- Leads paint and air hoses through the motor room of a robot's elbow, so that they touch neither motors nor cables.
- Datum: the room's rear face, forward positive.
- Rear: a collar with a 50.3 mm bore from −10 to 4 mm. Behind it the bore opens to 63 mm for a corrugated hose.
- Front: a wall with a 50.4 mm hole from 390 to 396 mm, then a turning wheel with a 51 mm bore from 398 to 415 mm.
- Contents: a hose bundle 30 mm across, which slides and twists.
- Fitted last, from the rear, through the collar.
- No load but the hoses. 300 a year.

It has to pass through both bores from one end, so the outside must be plain. I take drawn 50 mm aluminium tube with a 2 mm wall; extruded tube can measure over 50.3 mm outside and stick in the collar. That leaves 46 mm inside, and a 30 mm bundle can twist freely. Sawing leaves sharp ends, which would cut into the hoses that slide and twist over them. Both inner edges are therefore rounded by 0.5 mm, and the outer ones are deburred before the tube is fitted.

The length follows from the two ends. At the rear the tube stops at −9 mm, 1 mm inside the collar's narrow bore. It is bonded there over 13 mm, which both holds it and closes the joint. At the front it passes the wall with 0.2 mm of room all round and goes on to 407 mm. It thus reaches 9 mm into the turning wheel without touching it, and no hose can find the gap between wall and wheel. Together that makes 416 mm.

The glue can insulate the tube, and hoses that rub inside can charge it. In a paint robot its spark could light solvent vapour. I therefore earth it: once the tube is in, and before the motor room is closed, a metal hose clip goes round it behind the motors. From the clip a 6 mm² lead runs to the earth screw on the motor room's front wall. The tube is neither painted nor anodised, so that the clip grips bare metal.

Steel would do the same job at nearly three times the weight. Plastic pipe would be stiff enough, as the wall holds it off the wheel, but it can't be earthed.

The part in CadQuery (millimetres):

```python
"""Hose liner. Z runs forward from the elbow's axis, which lies 225 mm ahead of the motor room's rear face."""

import cadquery as cq

EDGE = 0.5  # the radius of the liner's inner edges
HOUSING_REAR = -225
TOOL_WHEEL_START = 184
TUBE_WALL = 2
LINER_D = 50

LINER = (HOUSING_REAR - 9, TOOL_WHEEL_START - 2)

# left bare for the earth clip
liner = (
    cq.Workplane("XY", origin=(0, 0, LINER[0]))
    .circle(LINER_D / 2)
    .circle(LINER_D / 2 - TUBE_WALL)
    .extrude(LINER[1] - LINER[0])
)
result = liner.edges(cq.selectors.RadiusNthSelector(0)).fillet(EDGE)  # the hoses slide over these
```
